Between a blower's motor and its fan sits a plate that carries the fan's shell and lets all the air through into the motor. Taking the motor's front face as datum, the motor has a Ø25.8 spigot, four M4 holes at 30 mm radius and, midway between them, four Ø21 air windows at 27.5 mm radius; the shell is a steel cup of Ø130.8 inside, 0.6 mm thick, whose edge reaches 10.8 mm past the datum on the motor's side. The joint to the shell must hold 1.5 N·m of starting torque, and drips falling at 55 mm radius must drain through the plate when the fan stops, in damp air of up to 80 °C; 30,000 a year.

I draw the plate as a shallow cup from 1.2 mm galvanised steel. The zinc suits the damp, and a turned-up rim gives the shell something to sit on.

The rim is 13 mm high and Ø130.88, so it meets the shell with 0.08 mm of interference. That only centres it. Four 4 mm holes in the rim take dimples staked in from the shell: 1.5 N·m at 65 mm radius is 23 N, or 6 N each.

The floor repeats the motor's pattern: a Ø26 bore on the spigot, four 4.5 mm screw holes and four Ø21 windows, so the plate does not narrow the air's way. They are pierced after drawing, in one stroke, which keeps them true to each other.

A 3 mm weep hole at 59 mm radius drains the trough between motor and rim. The corner is rounded to 2.4 mm inside, two thicknesses, for an easy draw.

The part in FreeCAD (millimetres):

```python
"""Fan plate, with its rim up toward the motor.

z = 0 is the underside of the floor, so the motor's front face lies at z = 1.2.
PLATE_Z and STAKE_Z are heights above the underside of the fan's shell.
"""

import math

import FreeCAD as App
import Part
from FreeCAD import Vector

SHELL_R = 66
SHELL_T = 0.6
WEEP_D = 3
PLATE_WEEP_R = 59
PLATE_Z, PLATE_T, PLATE_H, PLATE_CORNER, PLATE_INTERFERENCE = 28, 1.2, 13, 3.6, 0.08
STAKE_D = 4
STAKE_Z = 36
WINDOWS, WINDOW_D, WINDOW_R, MOTOR_SCREW_R, MOTOR_SCREW_HOLE = 4, 21, 27.5, 30, 4.5
SPIGOT_R = 13
PLATE_R = SHELL_R - SHELL_T + PLATE_INTERFERENCE / 2


def drawn_cup(radius, height, thickness, corner):
    bend = Vector(radius - corner, 0, corner)
    diagonal = Vector(math.sqrt(0.5), 0, -math.sqrt(0.5))
    p1 = Vector(0, 0, 0)
    p2 = Vector(radius - corner, 0, 0)
    p3 = Vector(radius, 0, corner)
    p4 = Vector(radius, 0, height)
    p5 = Vector(radius - thickness, 0, height)
    p6 = Vector(radius - thickness, 0, corner)
    p7 = Vector(radius - corner, 0, thickness)
    p8 = Vector(0, 0, thickness)
    profile = Part.Wire([
        Part.makeLine(p1, p2),
        Part.Arc(p2, bend + diagonal * corner, p3).toShape(),
        Part.makeLine(p3, p4),
        Part.makeLine(p4, p5),
        Part.makeLine(p5, p6),
        Part.Arc(p6, bend + diagonal * (corner - thickness), p7).toShape(),
        Part.makeLine(p7, p8),
        Part.makeLine(p8, p1),
    ])
    return Part.Face(profile).revolve(Vector(0, 0, 0), Vector(0, 0, 1), 360)


def floor_hole(radius, x, y):
    return Part.makeCylinder(radius, PLATE_T + 2, Vector(x, y, -1))


plate = drawn_cup(PLATE_R, PLATE_H, PLATE_T, PLATE_CORNER)
holes = [
    floor_hole(SPIGOT_R, 0, 0),
    # Weep hole for the drips that fall between motor and rim
    floor_hole(WEEP_D / 2, 0, -PLATE_WEEP_R),
]
for i in range(WINDOWS):
    a = math.radians(i * 360 / WINDOWS)
    holes.append(floor_hole(WINDOW_D / 2, WINDOW_R * math.cos(a), WINDOW_R * math.sin(a)))
    a += math.radians(180 / WINDOWS)
    holes.append(
        floor_hole(MOTOR_SCREW_HOLE / 2, MOTOR_SCREW_R * math.cos(a), MOTOR_SCREW_R * math.sin(a))
    )
plate = plate.cut(holes)

# Stake holes, two opposite ones per plane
for axis in (Vector(1, 0, 0), Vector(0, 1, 0)):
    start = Vector(0, 0, STAKE_Z - PLATE_Z) - axis * SHELL_R
    plate = plate.cut(Part.makeCylinder(STAKE_D / 2, 2 * SHELL_R, start, axis))

result = plate
Part.show(result)
```
